- A patient hoist's trolley rolls along this part by hand. 60 a year.
- Datum: front ceiling bracket, y to the rear; heights from the part's underside. Millimetres.
- Two brackets at y 0 and 3,210, with their undersides at 124, each with two M8 countersunk screws at ±18 along the rail.
- The trolley's centre must travel from y 50 to 3,450. The trolley is 150 long.
- Four wheels, 34 in diameter and 10 wide, run at 10.5 to 20.5 from the centre line. Axle ends reach 22.5. The trolley's top is 40.5 above the wheels' track.
- Two guide rollers of 16 diameter steer it between the tracks, and the hoist hangs down there.
- A rubber buffer on a cross bolt M8 stops it at each end.
- Load: 2,080 N anywhere on the travel. When the hoist's overspeed catch stops a falling load, the strap pulls with 8,000 N for a moment.
- Visible in a treatment room.

Tracks, a slot between them and a deep beam above, all constant over 3.7 m: that is an extrusion. A year's need is about a tonne, enough for one press run with its own die.

The section is 60 x 124 mm. The lower room takes the trolley on two 6 mm lips, with a 17.5 mm slot that leaves the guide rollers 0.75 mm on each side. A closed chamber above adds depth, and its 8 mm roof is thick enough to tap for the bracket screws.

At mid-span the moment is 2,080 N x 3,210 mm / 4 = 1,670 N m. Over 46,000 mm³ that is 36 MPa, and the rail sags about 7 mm. The catch's 8,000 N make it 6,420 N m and 140 MPa. Aluminium 6063-T6 yields at 170, so the beam holds, but only by a factor of 1.2.

The walls beside the trolley do not hold. Each wheel then presses 2,000 N on its lip, 13 mm from the middle of a 3 mm wall. Even spread over the 76 mm between the axles, those 26 N m bend the wall at about 230 MPa: it yields, and the lips sag open. Up to the chamber the walls must grow inward to 6 mm. That brings them to about 50 MPa and still leaves the axle ends 1.5 mm on each side; the buffers and their sleeves become 6 mm shorter. A piece of the first pressing must then carry 8,000 N on the trolley without staying bent.

It overhangs the rear bracket by 400 mm, so the trolley's centre reaches 3,483. Cross holes 40 mm from each end take the buffer bolts. The rail is sawn, drilled, tapped and powder coated.

The part in CadQuery (millimetres):

```python
"""Ceiling rail. Origin under its front end."""

import cadquery as cq

TRACK_W = 60
TRACK_H = 124
TRACK_L = 3700
TRACK_WALL, TRACK_LIP, TRACK_ROOF, TRACK_SLOT, TRACK_ROOM = 3, 6, 8, 17.5, 48
BRACKET_Y = (90, 3300)
BRACKET_SCREW_Y = 18
END_STOP_IN = 40
END_STOP_Z = 22
CLEAR = {2.5: 2.9, 3: 3.4, 4: 4.5, 5: 5.5, 6: 6.6, 8: 9, 10: 11, 12: 13.5}


def track_section():
    """The extrusion's outline and its closed chamber, as (x, z)."""
    half, slot, inner = TRACK_W / 2, TRACK_SLOT / 2, TRACK_W / 2 - TRACK_WALL
    roof, top = TRACK_ROOM + TRACK_WALL + 1, TRACK_H - TRACK_ROOF
    side = [(inner - 2, TRACK_ROOM), (inner, TRACK_ROOM - 2), (inner, TRACK_LIP + 1), (inner - 1, TRACK_LIP), (slot, TRACK_LIP), (slot, 0),
            (half - 2, 0), (half, 2), (half, TRACK_H - 2), (half - 2, TRACK_H)]
    room = [(inner - 2, roof), (inner, roof + 2), (inner, top - 2), (inner - 2, top)]
    return [half_line + [(-x, z) for x, z in half_line[::-1]] for half_line in (side, room)]


TRACK_SCREW_Y = [y + s * BRACKET_SCREW_Y for y in BRACKET_Y for s in (-1, 1)]
END_STOP_Y = (END_STOP_IN, TRACK_L - END_STOP_IN)

outside, room = track_section()
rail = (
    cq.Workplane("XZ")
    .polyline(outside).close()
    .polyline(room).close()
    .extrude(-TRACK_L)
)

screw_holes = (
    cq.Workplane("XY", origin=(0, 0, TRACK_H))
    .pushPoints([(0, y) for y in TRACK_SCREW_Y])
    .circle(8 / 2)
    .extrude(-(TRACK_ROOF + 1))
)
end_stop_holes = (
    cq.Workplane("YZ")
    .pushPoints([(y, END_STOP_Z) for y in END_STOP_Y])
    .circle(CLEAR[8] / 2)
    .extrude(TRACK_W, both=True)
)

result = rail.cut(screw_holes).cut(end_stop_holes)
```
